- Carries a drone's propeller gear in two small ball bearings.
- Datum: shaft axis; z 0 on the upper bearing's top face.
- Bearings: 2 mm bore, 2.5 wide; the lower one's underside is at z −13.
- Gear: acetal, pressed on from z 0 to 3.5, bore 1.96. A propeller screw comes down to z 4.2 above it.
- The propeller pulls the shaft up with 0.69 N. Gear teeth push sideways with 0.89 N at z 1.6. The gear turns the propeller directly, so no drive torque passes here.
- A 0.25 mm shim washer lies under the lower bearing. End play about 0.25 mm.
- A cover's floor lies at z −15.4.
- The shaft must come out again for a gear change. No seals; damp grass is likely.
- 400,000 a year.

With no torque to carry, a plain 2 mm pin is enough in flight. The tooth load bends it by about 0.89 x 2.85 = 2.5 N mm at the upper bearing, which is 3 MPa.

At 400,000 a year the blank is cut from stainless wire and pointed in one blow, so hardly any metal is wasted. Type 304 needs no plating in damp grass. The gear's seat is knurled to hold the acetal against the lift. The journal is ground to suit the bearings.

The shaft is 18.4 mm long, from z −14.9 to 3.5, and clears both the cover and the propeller's screw. A groove 1.5 mm across and 0.45 mm wide takes a standard 0.4 mm clip below the washer. Its place leaves 0.25 mm of end play, and 1 mm of shaft remains beneath it. Both ends have 0.2 mm bevels, which lead into bearings and gear.

The part in CadQuery (millimetres):

```python
"""Rotor shaft. The knurl where the gear is pressed on is not drawn. The brief's z 0 is at z 10 here."""

import cadquery as cq

BEARING_ID = 2
TUBE_END = -3
END_PLAY = 0.25
WASHER_H = 0.25
CLIP_GROOVE = 1.5
CLIP_H = 0.4
CLIP_Z = TUBE_END - WASHER_H - CLIP_H - END_PLAY
SHAFT_D, SHAFT_END, SHAFT_TOP, SHAFT_EDGE = BEARING_ID, -4.9, 13.5, 0.2

r, groove, edge = SHAFT_D / 2, CLIP_GROOVE / 2, SHAFT_EDGE
shaft = (
    cq.Workplane("XZ")
    .polyline([
        (0, SHAFT_END), (r - edge, SHAFT_END), (r, SHAFT_END + edge),
        (r, CLIP_Z), (groove, CLIP_Z), (groove, CLIP_Z + CLIP_H + 0.05), (r, CLIP_Z + CLIP_H + 0.05),
        (r, SHAFT_TOP - edge), (r - edge, SHAFT_TOP), (0, SHAFT_TOP),
    ])
    .close()
    .revolve(360, (0, 0, 0), (0, 1, 0))
)

result = shaft
```
